- One of two upper stabilising fins on the tail of a towed underwater body, which has no rudder.
- Radii are from the hull's axis; stations run aft from the middle of the tail's mounting tang.
- The tang is 56 mm long fore and aft and reaches a radius of 135 mm, where its fore and aft corners are rounded to 6 mm. It is 8 mm thick there and widens inward by 2.5° a side. Its root has a 2 mm fillet, on skin that curves from radius 81 mm at station −48 to 62 mm at 92.
- M4 threads run across the tang at station 0. They open at radii of 95 and 120 mm on its counter-clockwise side, seen from astern, and lie square to that side.
- An M3 thread in the tail's skin lies at station 96, radius 61.5 mm.
- At least 0.018 m² of side area outside the hull, working both ways at 0.3 to 1 m/s.
- At recovery the body may rest on the tip: 170 N sideways at a radius of 245 mm.
- Seawater and sun. Twelve a year.

A fin that swells round a tapered tang and follows a curved hull suits powder printing, which needs no tool for twelve pieces. PA12 is tough, and only slightly heavier than water.

The section is a symmetric NACA profile, since the flow comes from either side. Its chord falls from 140 mm inside the hull line to 64 mm at the tip, which gives about 0.021 m². The root is 16% thick to make room for the tang; from a radius of 160 mm outward 12% is enough. The trailing edge is 1.4 mm thick, so that it prints and survives handling.

The pocket clears the tang by 0.2 mm, and the root follows the hull's skin. Two countersunk M4 hold the fin on the tang, and a 2.5 mm lug with one M3 keeps the trailing edge down.

At the tang's end the tip load gives 170 N × 110 mm = 19 N m. Over about 2,900 mm³ that is 7 MPa.

The model, in CadQuery:

```python
"""Upper fin. Its tip is rounded off toward both edges.

Stations here (names that end in _AT) run aft from the body's nose; the tang's middle is at 956."""

import math
import cadquery as cq

HULL_D, HULL_L = 170, 1200
HULL_R = HULL_D / 2
TAIL_SEAM_AT, TAPER_AT, TAIL_END_D = 715, 800, 50
TAPER_R = ((HULL_L - TAPER_AT) ** 2 + (HULL_R - TAIL_END_D / 2) ** 2) / (HULL_D - TAIL_END_D)
FIN_EDGE_AT, FIN_EDGE_T = 1048, 1.4
FIN_ROWS = [(55, 140, 0.16), (110, 138, 0.14), (160, 128), (210, 105)]  # radius, chord, thickness for each mm of chord
FIN_THICKNESS = 0.12
UPPER_TIP = [(245, 78), (256, 64)]
TANG_AT, TANG_W, TANG_R, TANG_TIP_T, TANG_TAPER, TANG_FILLET, TANG_CORNER = 956, 56, 135, 8, 2.5, 2, 6
FIN_SCREW_RS, FIN_SCREW_SEAT = (95, 120), 3.2
LUG_AT, LUG_W, LUG_L, LUG_T = 1052, 8, 20, 2.5  # it holds the trailing edge down
CLEAR = {3: 3.4, 4: 4.5}
COUNTERBORE, COUNTERSINK = {3: 6.5}, 9  # the countersink takes ISO 10642 M4
PRINT_GAP = 0.2


def cos(angle):
    return math.cos(math.radians(angle))


def tan(angle):
    return math.tan(math.radians(angle))


def taper_radius(station):
    """The radius of the tail."""
    return math.sqrt(TAPER_R ** 2 - max(station - TAPER_AT, 0) ** 2) - TAPER_R + HULL_R


def turned_bar(profile):
    """A round cutter about z, from its (radius, z) points."""
    return cq.Workplane("XZ").polyline(profile).close().revolve(360, (0, 0), (0, 1)).val()


def counterbored(m, depth, above):
    """For cap screws whose heads bear at z = 0."""
    r, head_r = CLEAR[m] / 2, COUNTERBORE[m] / 2
    return turned_bar([(0, -depth), (r, -depth), (r, 0), (head_r, 0), (head_r, above), (0, above)])


def countersunk(depth, above):
    r, head_r = CLEAR[4] / 2, COUNTERSINK / 2
    return turned_bar([(0, -depth), (r, -depth), (r, r - head_r), (head_r, 0), (head_r, above), (0, above)])


def tang_half(radius):
    return TANG_TIP_T / 2 + (TANG_R - radius) * tan(TANG_TAPER)


def make_tanged_tail(gap, origin):
    """The solid tail with a tapered tang, blended in at its root and larger all round by the gap."""
    root, tip = HULL_R / 2, TANG_R + gap
    tang = (
        cq.Workplane("XY", origin=(0, 0, TANG_AT - origin - TANG_W / 2 - gap))
        .polyline([(r, side * (tang_half(r) + gap)) for r, side in ((root, -1), (tip, -1), (tip, 1), (root, 1))])
        .close()
        .extrude(TANG_W + 2 * gap)
        .edges("|Y").edges(">X").fillet(TANG_CORNER)
    )
    tail = (
        cq.Workplane("XZ")
        .moveTo(0, HULL_L - origin)
        .lineTo(0, TAIL_SEAM_AT - origin)
        .lineTo(HULL_R, TAIL_SEAM_AT - origin)
        .lineTo(HULL_R, TAPER_AT - origin)
        .tangentArcPoint((taper_radius(HULL_L), HULL_L - origin), relative=False)
        .close()
        .revolve(360, (0, 0), (0, 1))
        .rotate((0, 0, 0), (0, 0, 1), 180)  # the seam lies away from the tang
    )
    return (
        tail.union(tang)
        .edges().filter(lambda e: root < e.Center().x < HULL_R)
        .fillet(TANG_FILLET)
    )


def aerofoil(radius, chord, thickness=FIN_THICKNESS):
    """A symmetric NACA section square to x, its trailing edge at z = 0."""
    runs = [(1 - cos(15 * k)) / 2 for k in range(13)]
    half = [5 * thickness * chord * (0.2969 * t ** 0.5 - 0.126 * t - 0.3516 * t ** 2 + 0.2843 * t ** 3 - 0.1036 * t ** 4) + t * FIN_EDGE_T / 2 for t in runs]
    side = [(h, (t - 1) * chord) for h, t in zip(half, runs)]
    return (
        cq.Workplane("YZ", origin=(radius, 0, 0))
        .spline(side[::-1] + [(-h, z) for h, z in side[1:]])
        .close()
        .val()
    )


FIN_HOLES = [
    cq.Location((r, tang_half(r), TANG_AT - FIN_EDGE_AT), (0, 0, 1), -TANG_TAPER)
    * cq.Location((0, 0, 0), (1, 0, 0), -90)
    * cq.Location((0, 0, FIN_SCREW_SEAT))
    for r in FIN_SCREW_RS
]
LUG_HOLE = cq.Location(
    (taper_radius(LUG_AT), 0, LUG_AT - FIN_EDGE_AT), (0, 1, 0), math.degrees(math.acos((LUG_AT - TAPER_AT) / TAPER_R))
) * cq.Location((0, 0, LUG_T))


def make_fin(tip):
    """x runs out from the hull's axis; the trailing edge is at z = 0."""
    fin = cq.Workplane(obj=cq.Solid.makeLoft([aerofoil(*row) for row in FIN_ROWS + tip]))
    lug = (
        cq.Workplane(cq.Plane(LUG_HOLE))
        .center((LUG_L - LUG_W) / 2, 0)
        .slot2D(LUG_L, LUG_W)
        .extrude(-2 * LUG_T)
    )
    fin = fin.union(lug).cut(make_tanged_tail(PRINT_GAP, FIN_EDGE_AT))
    screw = countersunk(FIN_SCREW_SEAT + 1, FIN_SCREW_SEAT)
    for place in FIN_HOLES:
        fin = fin.cut(cq.Workplane(obj=screw.moved(place)))
    return fin.cut(cq.Workplane(obj=counterbored(3, 2 * LUG_T, LUG_T).moved(LUG_HOLE)))


radius, chord = UPPER_TIP[-1]
crown = (
    cq.Workplane("XZ")
    .workplane(offset=-TANG_TIP_T)
    .moveTo(radius - 12, -chord - 18)
    .threePointArc((radius - 0.5, -chord / 2), (radius - 5, 2))
    .lineTo(radius + 1, 2)
    .lineTo(radius + 1, -chord - 18)
    .close()
    .extrude(2 * TANG_TIP_T)
)

result = make_fin(UPPER_TIP).cut(crown)
```
